Behind the sliding barrel of a fibre plug, the bare buffered fibre passes through a coil spring. A guide has to lead the fibre into the barrel and keep epoxy off the spring. Sizes in mm, x back from the plug's nose.

- Barrel tail: 1.35 across from x 7.2 to 9.6, its last 0.4 tapering to 1.25. It moves back 1.2 in use and takes the guide along.
- Spring around the guide: 1.6 inside, ending at x 13.0.
- Rear cap: 1.7 hole from x 13.0 to 15.2.
- Crimp post: flat face at x 15.2 with a 1.3 hole.
- Fibre: 0.6 across, sliding freely.
- The guide must not come off the tail, and must survive the oven cure of the epoxy.

The yearly need is 200,000.

PTFE suits this: epoxy hardly sticks to it, it stands the oven, and the fibre slides in it. It comes as extruded tube and is only cut to length.

Behind the tail, the 1.5 mm outside leaves 0.05 mm all round inside the spring. The 1.3 mm bore is 0.05 mm tight on the tail, a stretch of 0.05 / 1.3 = 4 %. With its 0.1 mm wall, the tube is then about 1.35 + 2 x 0.1 = 1.55 mm outside over the tail, and clears the spring there by only (1.6 - 1.55) / 2 = 0.025 mm all round.

Length is the real choice. At 6.3 mm the tube ends at x 13.5, already 0.5 mm inside the cap's hole, so the fibre never crosses open coils. Pushed back 1.2 mm, it stops 0.5 mm short of the post. If it works loose, it meets the post after 1.7 mm, while 0.7 mm of tail is still inside it, so it cannot come off.

The model, in OpenSCAD:

```openscad
// Guide tube. Leads the fibre into the barrel and keeps epoxy off the spring

$fn = 96;

guide_d = 1.5;
guide_bore = 1.3;
guide_x = 7.2;
guide_len = 6.3;

translate([guide_x, 0, 0])
    rotate([90, 0, 90])
        linear_extrude(height = guide_len)
            difference() {
                circle(d = guide_d);
                circle(d = guide_bore);
            }
```
